On the nose of a starter's shaft, a collar has to stop the pinion and lock its snap ring in place.

Measure forward from the pinion's front face. The shaft is 12 mm across and ends at 7.1. Behind 0.4 it widens to a hexagon that fits a 14 mm circle. A round-wire ring, 1 mm thick, sits in a half-deep groove at 5.5; it is 13 mm across in place and opens to 14 mm while it is fitted. The collar must slide back 3.3 mm to let the ring in, then return and keep it from opening. A pressed-in disc, 15 mm across and 0.8 thick, closes the front.

The ring gear's teeth pass 9.5 mm from the axis. A spring holds the pinion against the collar with 33 N, and the pinion snaps forward onto it from up to 8.5 mm back. Clutch dust and damp. 200,000 a year.

One bore in steps does all the jobs, so the collar is a plain round shape, 18 mm across to pass under the ring gear's teeth and 9.5 mm long.

From the pinion's side, a relief 14.3 mm wide and 3.8 mm deep lets the collar slide back over the hexagon. Then comes a web 1.2 mm thick with a 12.2 mm hole, which rests against the snap ring. Ahead of it a 13.2 mm pocket surrounds the ring with 0.1 mm a side, so the ring can't open. The front seat is 15 mm wide and 1.6 mm deep. With the collar pressed back 3.3 mm, this wider seat lies round the groove, and the ring has room to open as it goes on.

The load is light, so soft C10C steel will do. It is cold-formed from both ends and pierced; only the disc's seat is bored, for its press fit. Zinc plating keeps rust off.

CAD program (FreeCAD, mm):

```python
"""Stop collar."""

import FreeCAD as App
import Part
from FreeCAD import Vector

HEXAGON = (12.2, 14, 0.5)
TIP_D = 12
PINION_Z = 17
PINION_W = 13.5
COLLAR_Z, COLLAR_D, COLLAR_H, COLLAR_RELIEF = PINION_Z + PINION_W, 18, 9.5, 3.8  # relieved to slide back over the hexagon
FRONT_RING = (TIP_D, 1, 36)
PLUG_D = 15
PLUG_SEAT = 1.6


def collar_section():
    d, wire, z = FRONT_RING
    r, hole, pocket, relief, seat = COLLAR_D / 2, d / 2 + 0.1, (d + wire) / 2 + 0.1, HEXAGON[1] / 2 + 0.15, z - wire / 2 - COLLAR_Z
    return [(hole, COLLAR_RELIEF), (relief, COLLAR_RELIEF), (relief, 0), (r - 0.4, 0), (r, 0.4), (r, COLLAR_H - 0.2), (r - 0.2, COLLAR_H),
            (PLUG_D / 2, COLLAR_H), (PLUG_D / 2, COLLAR_H - PLUG_SEAT), (pocket, COLLAR_H - PLUG_SEAT), (pocket, seat), (hole, seat)]


points = [Vector(x, 0, z) for x, z in collar_section()]
section = Part.Face(Part.makePolygon(points + points[:1]))
result = section.revolve(Vector(0, 0, 0), Vector(0, 0, 1), 360)
Part.show(result)
```
